Boxes and tools ride on the flat rear deck of a stair-climbing robot. When the nose rises they slide backwards. Two separate stops near the rear edge hold them.

- Deck: 3 mm aluminium, with one 4.5 mm hole for each stop and room for an M4 nut below.
- Payload: up to 250 N, on slopes up to 45 degrees; one stop may catch all of it.
- Loads arrive from any direction, since boxes are put on by hand and at an angle.
- Nothing may snag straps, gloves or leads.
- The hole passes into a sealed hull (IP65), so there must be a good face for sealant.
- Fitted and replaced with hand tools.
- 80 a year.

A round stop works the same from every side and can't be fitted the wrong way round. I make it a plain disc, 30 mm across and 8 mm high.

The worst push is 250 × sin 45° = 177 N. At the top edge it tips the disc with 177 × 8 = 1.4 N m. With 15 mm from the screw to the rim, that adds only about 95 N to the screw, so a single M4 is enough. The wide foot also gives the sealant a broad ring round the deck's hole.

The screw is countersunk, so its head doesn't catch a strap. The upper edge has a 1 mm chamfer for the same reason; the lower one only loses its burr.

6061 bar is light and doesn't rust. The disc is turned from both ends and countersunk.

The part in build123d (millimetres):

```python
"""Payload stud."""

from build123d import *

CLEARANCE = {2.5: 2.9, 3: 3.4, 4: 4.5, 5: 5.5, 6: 6.6}
DOWN = (Align.CENTER, Align.CENTER, Align.MAX)
Z = Vector(0, 0, 1)


def at(point, out=Z, along=None):
    """A place whose z points out of the work."""
    return Plane(origin=point, x_dir=along, z_dir=out).location


def half_section(*corners):
    """The outline that a turned piece is revolved from: corners (r, z), or (r, z, chamfer)."""
    points = []
    for k, corner in enumerate(corners):
        here = Vector(corner[0], 0, corner[1])
        if len(corner) == 2:
            points.append(here)
            continue
        for other in (corners[k - 1], corners[(k + 1) % len(corners)]):
            points.append(here + (Vector(other[0], 0, other[1]) - here).normalized() * corner[2])
    return Face(Wire.make_polygon(points))


def drill(places, d, depth, lead_in=0):
    with Locations(*places):
        Cylinder(d / 2, depth, align=DOWN, mode=Mode.SUBTRACT)
        if lead_in:
            Cone(d / 2, d / 2 + lead_in, lead_in, align=DOWN, mode=Mode.SUBTRACT)


def countersink(places, m, depth):
    """For ISO 10642."""
    drill(places, CLEARANCE[m], depth, 1.12 * m - CLEARANCE[m] / 2)


with BuildPart() as stud:
    revolve(half_section((0, 0), (15, 0, 0.3), (15, 8, 1), (0, 8)), Axis.Z)
    countersink([at((0, 0, 8))], 4, 8)

result = stud.part
```
